Design the lower of two parts that shut the back of a connector's contact housing before soft PVC is moulded behind it. The three cores already carry crimped contacts wider than themselves, so nothing can be threaded; a cap will come down from +y and complete whatever this part leaves open. On the housing's back face the cores stand at (3.8, 4), (−9.2, 4) and (−2.7, −4) mm. Their insulation is 3.9 mm across and their strands 2.4 mm.

The housing offers two sockets, 4.2 x 5.4 mm and 3 mm deep, at (±8.5, −3.8). Their side walls are as thin as 1.5 mm; those at their ends, in y, are about 2 mm or more. The face is 26.8 x 19.4 mm. Each contact pushes back with up to 20 N, no melt may pass along the cores, flame class V-0 applies, and 200,000 are made yearly.

Cores that can't be threaded need a seam through all three centres. It runs along y = 4 through the upper two, and a notch 6.5 mm wide drops to y = −4, so the third core can be laid in from above.

The part is a 3 mm plate, 25 x 12.8 mm overall, injection moulded in PBT-GF30 V0 and parted at the face that meets the housing. The front 1 mm has 2.7 mm half-holes, which pass the strands, stop the insulation and leave a rim to back the contacts. Behind that, 3.6 mm seats squeeze the insulation by 0.3 mm over 2 mm of length and so seal against melt.

Two pegs, 3.9 x 5.1 mm, enter the sockets with 0.15 mm of play on each side. Crush ribs on their ends are 0.2 mm tight over both. The pegs' sides have none, because the walls there are thinnest.

CAD program (FreeCAD, mm):

```python
"""Holder. Holder and cap close round the cores once these are crimped; they shut the pockets against the melt, and back the contacts.

x and y are as on the housing's back face, which lies at z = 28 here; z points away from the housing, toward the cord.
"""

import math

import FreeCAD as App
import Part
from FreeCAD import Vector

DRAFT = 0.6
POLE_PITCH, EARTH_OFFSET = 13, 8
NOSE_W = 28
NOSE_H = 20
WIRE_D = 2.4
SPINE_X = -3.9
WIRE_X = SPINE_X + WIRE_D / 2
HOUSING_END = 28
HOLDER_T = 3
STOP_T = 1
HOUSING_W, HOUSING_H, HOUSING_R = 25, 17.6, 2.5
PLAY, SEAT_D = 0.3, 3.6  # the seats squeeze the cores' insulation and so seal on it
SOCKETS, SOCKET_R = [(8.5, -3.8, 4.2, 5.4), (-8.5, -3.8, 4.2, 5.4)], 0.6  # x, y, width, height
PEG_L, PEG_EDGE, CRUSH_R, CRUSH = 3, 0.4, 0.5, 0.2  # the pegs' ribs are this much wider than the sockets
POLES = {"Line": (POLE_PITCH / 2, EARTH_OFFSET / 2), "Neutral": (-POLE_PITCH / 2, EARTH_OFFSET / 2), "Earth": (0, -EARTH_OFFSET / 2)}


def prism(points, direction):
    return Part.Face(Part.makePolygon(points + points[:1])).extrude(direction)


def holder_form():
    inset = HOLDER_T * math.tan(math.radians(DRAFT))
    w, h = HOUSING_W / 2, HOUSING_H / 2
    cx, cy = w - HOUSING_R, h - HOUSING_R
    z0, z1 = HOUSING_END, HOUSING_END + HOLDER_T
    across = prism(
        [Vector(-w, -cy, z0), Vector(w, -cy, z0), Vector(w - inset, -cy, z1), Vector(inset - w, -cy, z1)],
        Vector(0, 2 * cy, 0),
    )
    upright = prism(
        [Vector(-cx, -h, z0), Vector(-cx, h, z0), Vector(-cx, h - inset, z1), Vector(-cx, inset - h, z1)],
        Vector(2 * cx, 0, 0),
    )
    corners = []
    for x, y, angle in [(cx, cy, 0), (-cx, cy, 90), (-cx, -cy, 180), (cx, -cy, 270)]:
        corner = Part.makeCone(HOUSING_R, HOUSING_R - inset, HOLDER_T, Vector(0, 0, 0), Vector(0, 0, 1), 90)
        corner.Placement = App.Placement(Vector(x, y, z0), App.Rotation(Vector(0, 0, 1), angle))
        corners.append(corner)
    return across.multiFuse([upright] + corners).removeSplitter()


def peg(x, y, w, h):
    post = Part.makeBox(w - PLAY, h - PLAY, PEG_L, Vector(-(w - PLAY) / 2, -(h - PLAY) / 2, -PEG_L))
    post = post.makeFillet(SOCKET_R, [e for e in post.Edges if e.BoundBox.ZLength > PEG_L / 2])
    end = min(post.Faces, key=lambda f: f.CenterOfMass.z)
    post = post.makeChamfer(PEG_EDGE, end.Edges)
    v = (h + CRUSH) / 2 - CRUSH_R
    # crush ribs, on the ends only: the thin side walls between sockets and pockets bear none
    straight = PEG_L - 2 * CRUSH_R
    rib = Part.makeCylinder(CRUSH_R, straight, Vector(0, 0, -straight)).fuse(
        Part.makeCone(CRUSH_R / 3, CRUSH_R, CRUSH_R, Vector(0, 0, -straight - CRUSH_R))
    )
    post = post.multiFuse([rib.translated(Vector(0, v, 0)), rib.translated(Vector(0, -v, 0))]).removeSplitter()
    return post.translated(Vector(x, y, HOUSING_END))


holder = holder_form()
for x, y in POLES.values():
    hole = Part.makeCylinder((WIRE_D + PLAY) / 2, HOLDER_T, Vector(x + WIRE_X, y, HOUSING_END))
    seat = Part.makeCylinder(SEAT_D / 2, HOLDER_T - STOP_T, Vector(x + WIRE_X, y, HOUSING_END + STOP_T))
    holder = holder.cut(hole.fuse(seat))

# the cap's share: above line and neutral, and a tongue down to earth
above = Part.makeBox(NOSE_W, NOSE_H, HOLDER_T, Vector(-NOSE_W / 2, EARTH_OFFSET / 2, HOUSING_END))
tongue = Part.makeBox(
    POLE_PITCH / 2, EARTH_OFFSET, HOLDER_T, Vector(WIRE_X - POLE_PITCH / 4, -EARTH_OFFSET / 2, HOUSING_END)
)
holder = holder.cut(above.fuse(tongue))

holder = holder.multiFuse([peg(*socket) for socket in SOCKETS]).removeSplitter()

result = holder
Part.show(result)
```
